A toy suitcase forms the chest of a hand-posed robot, and this is its front half, which should read as luggage; 100,000 are needed a year. From the bottom centre of the seam, the back half meets it on an outline 32.6 mm wide and 48 high with 2.6 corners, and brings 2 mm screws that reach 4.4 past the seam at (0, 12) and (±10.2, 33.5), and 1.8 mm pins, 2 long, at (±10.5, 22). On the seam, each side wall shares with the back half a 4 mm arm journal at height 41.7, whose 6 mm collar starts 3.6 inside the face and which must stay put against 3.3 mN m, and a free-running 3.8 mm wheel axle at height 6.3, whose collar starts 1.4 inside.

Both pivots lie on the seam, so each half needs only half a hole, and a plain two-plate injection mould makes this shell without side cores. I use self-coloured ABS, 1.2 mm thick with 1 degree of draft and 7.2 deep.

The arms must hold without extra parts. I thicken the side wall to 3.4 mm at each journal, which leaves 0.2 before the collar, and put two ribs in a bore with 0.15 of play. They pinch the journal by 0.08. They sit 55 degrees to each side of the bearing's bottom, where they wedge; a rib at the bottom would mostly push the shells apart. Ribs 1.2 thick tie the two upper screw bosses to the side walls, so the screws clamp the bearings. The wheel holes are a plain 4.0.

The piping of three pockets stands 0.6, 1.1 and 1.6 proud, and the zip pulls 0.9. They all face the mould's opening, so the luggage look needs no paint.

CAD program (build123d, mm):

```python
"""Suitcase front."""

import math
from build123d import *

LEFT, RIGHT = -1, 1
WALL = 1.2
DRAFT, FINE_DRAFT = 1, 0.6
PLAY = 0.2  # of the back half's pins in their seats
SCREW_L = 6
PILOT_D = 1.6
BOSS_D = 4.3
DOWEL_D = 1.8
DOWEL_SEAT_D = 4
BORE_PLAY = 0.15
RIB_W = 0.8
JOURNAL_GRIP = 0.08
JOURNAL_D = 4
BEARING_L = 3.4
WEDGE_ANGLE = 55  # an arm's journal lies on two ribs in each shell, this far to each side of the bearing's bottom
CASE_W, CASE_H, CASE_R, CASE_FRONT = 32.6, 48, 2.6, 7.2
PIPING_W, PIPING_INSET = 1.6, 0.7
CASE_POCKETS = [(47.3, 0.6, -7.1), (40.6, 1.1, 7.1), (31.7, 1.6, -7.1)]  # top, rise, place of the zip
ZIP_W, ZIP_L, ZIP_PITCH, ZIP_RISE = 1.3, 4.4, 2.6, 0.9
CASE_SCREWS, CASE_DOWELS = [(0, 12), (-10.2, 33.5), (10.2, 33.5)], [(-10.5, 22), (10.5, 22)]
CASE_ARM_Z = 41.7
WHEEL_Z = 6.3
PLANES = {"X": (Plane.YZ, 1), "Y": (Plane.XZ, -1), "Z": (Plane.XY, 1)}


def disc(d, *centres):
    with BuildSketch() as sketch:
        with Locations(*(centres or [(0, 0)])):
            Circle(d / 2)
    return sketch.sketch


def outline(*corners):
    """A polygon through corners (u, v) or (u, v, radius)."""
    with BuildSketch() as sketch:
        Polygon(*[corner[:2] for corner in corners], align=None)
        for u, v, *radius in corners:
            if radius and radius[0]:
                fillet(sketch.vertices().sort_by_distance((u, v, 0))[0], radius[0])
    return sketch.sketch


def rect(u0, u1, v0, v1, r=0):
    """A rectangle with one corner radius, or four from the lower left anticlockwise."""
    (u0, u1), (v0, v1) = sorted((u0, u1)), sorted((v0, v1))
    radii = r if isinstance(r, tuple) else (r,) * 4
    return outline(*[(*corner, radius) for corner, radius in zip([(u0, v0), (u1, v0), (u1, v1), (u0, v1)], radii)])


def bars(length, width, *places):
    """Round-ended bars at places (u, v, angle)."""
    with BuildSketch() as sketch:
        with Locations(*[Location((u, v), angle) for u, v, angle in places]):
            SlotOverall(length, width)
    return sketch.sketch


def less(base, *cuts):
    with BuildSketch() as sketch:
        add(base)
        add(cuts, mode=Mode.SUBTRACT)
    return sketch.sketch


def prism(axis, sketch, start, end, taper=0, edge=0):
    """A sketch extruded from start to end; its sides are drafted by taper, and its far edge is rounded."""
    plane, sign = PLANES[axis]
    solids = []
    for face in sketch.faces():
        with BuildPart() as feature:
            extrude(face, amount=abs(end - start), dir=(0, 0, 1))
            if taper:
                draft(feature.faces().group_by(Axis.Z)[1], Plane.XY, taper)
            if edge:
                fillet(feature.faces().sort_by(Axis.Z)[-1].edges(), edge)
        solid = feature.solid() if (end - start) * sign > 0 else feature.solid().mirror(Plane.XY)
        solids.append(plane.offset(start * sign) * solid)
    return Part(solids)


def pad(*feature, **options):
    add(prism(*feature, **options))


def pocket(*feature, **options):
    add(prism(*feature, **options), mode=Mode.SUBTRACT)


def tray(axis, plan, depth, edge, taper=DRAFT):
    """A half shell that stands on the seam; plan is (u0, u1, v0, v1, corner radii)."""
    u0, u1, v0, v1, r = plan
    inner = tuple(max(radius - WALL, 0.8) for radius in (r if isinstance(r, tuple) else (r,) * 4))
    pad(axis, rect(*plan), 0, depth, taper, edge)
    pocket(axis, rect(u0 + WALL, u1 - WALL, v0 + WALL, v1 - WALL, inner), 0, depth - math.copysign(WALL, depth), taper, 0.4)


def screw_bosses(axis, centres, floor, length=SCREW_L):
    """Cored bosses from the inside of the floor to the seam."""
    way = math.copysign(1, floor)
    pad(axis, disc(BOSS_D, *centres), floor + way * 0.2, 0, FINE_DRAFT)
    pocket(axis, disc(PILOT_D, *centres), 0, way * min(abs(floor) + 0.3, length), FINE_DRAFT)


def dowel_seats(axis, centres, floor):
    way = math.copysign(1, floor)
    pad(axis, disc(DOWEL_SEAT_D, *centres), floor + way * 0.2, 0, FINE_DRAFT)
    pocket(axis, disc(DOWEL_D + PLAY, *centres), 0, floor - way * 0.2, FINE_DRAFT)


def wedging_bore():
    """The section of a bearing between two shells; the flanks of its four ribs lie along and across the mould's pull."""
    r, angle, half = JOURNAL_D / 2, math.radians(WEDGE_ANGLE), RIB_W / JOURNAL_D
    with BuildSketch() as bore:
        Rectangle(2 * r * math.cos(angle + half), 2 * JOURNAL_D)
        Rectangle(2 * JOURNAL_D, 2 * r * math.sin(angle - half))
        Circle(r + BORE_PLAY / 2, mode=Mode.INTERSECT)
        Circle(r - JOURNAL_GRIP / 2)
    return bore.sketch


def journal_bearing(face, z, floor):
    """Half a bearing, with two of its friction ribs, in a side wall that is thickened for it."""
    side, way = math.copysign(1, face), math.copysign(1, floor)
    pad("Y", rect(face - side * BEARING_L, face - side * 0.8, z - JOURNAL_D, z + JOURNAL_D, 0.5), floor + way * 0.1, 0, FINE_DRAFT)
    pocket("X", Pos(0, z) * wedging_bore(), face + side, face - side * (BEARING_L + 1))


CASE_PLAN = (-CASE_W / 2, CASE_W / 2, 0, CASE_H, CASE_R)


def suitcase_bearings(floor):
    for side in (LEFT, RIGHT):
        journal_bearing(side * CASE_W / 2, CASE_ARM_Z, floor)
    # Ribs tie the two upper screws to the side walls, so that they clamp the bearings
    for x, z in CASE_SCREWS[1:]:
        tie = rect(x, math.copysign(CASE_W / 2 - 0.8, x), z - WALL / 2, z + WALL / 2)
        pad("Y", tie, floor + math.copysign(0.1, floor), 0, FINE_DRAFT)
    pocket("X", disc(JOURNAL_D, (0, WHEEL_Z)), -CASE_W, CASE_W)


half, floor = CASE_W / 2 - PIPING_INSET, WALL - CASE_FRONT
with BuildPart() as front:
    tray("Y", CASE_PLAN, -CASE_FRONT, 0.5)
    for (top, rise, zip_x), below in zip(CASE_POCKETS, [*CASE_POCKETS[1:], None]):
        # The piping of each pocket runs down into that of the next
        panel = rect(PIPING_W - half, half - PIPING_W, PIPING_INSET + PIPING_W, top - PIPING_W, 0.8)
        covered = [rect(-CASE_W, CASE_W, 0, below[0] - 4)] if below else []
        pad("Y", less(rect(-half, half, PIPING_INSET, top, 2), panel, *covered), 0.1 - CASE_FRONT, -CASE_FRONT - rise, edge=0.4)
        pulls = [(zip_x + side * ZIP_PITCH / 2, top - PIPING_W - ZIP_L / 2 + 0.3, 90) for side in (LEFT, RIGHT)]
        pad("Y", bars(ZIP_L, ZIP_W, *pulls), -CASE_FRONT, -CASE_FRONT - ZIP_RISE, edge=0.3)
    suitcase_bearings(floor)
    screw_bosses("Y", CASE_SCREWS, floor)
    dowel_seats("Y", CASE_DOWELS, floor)

result = front.part
```
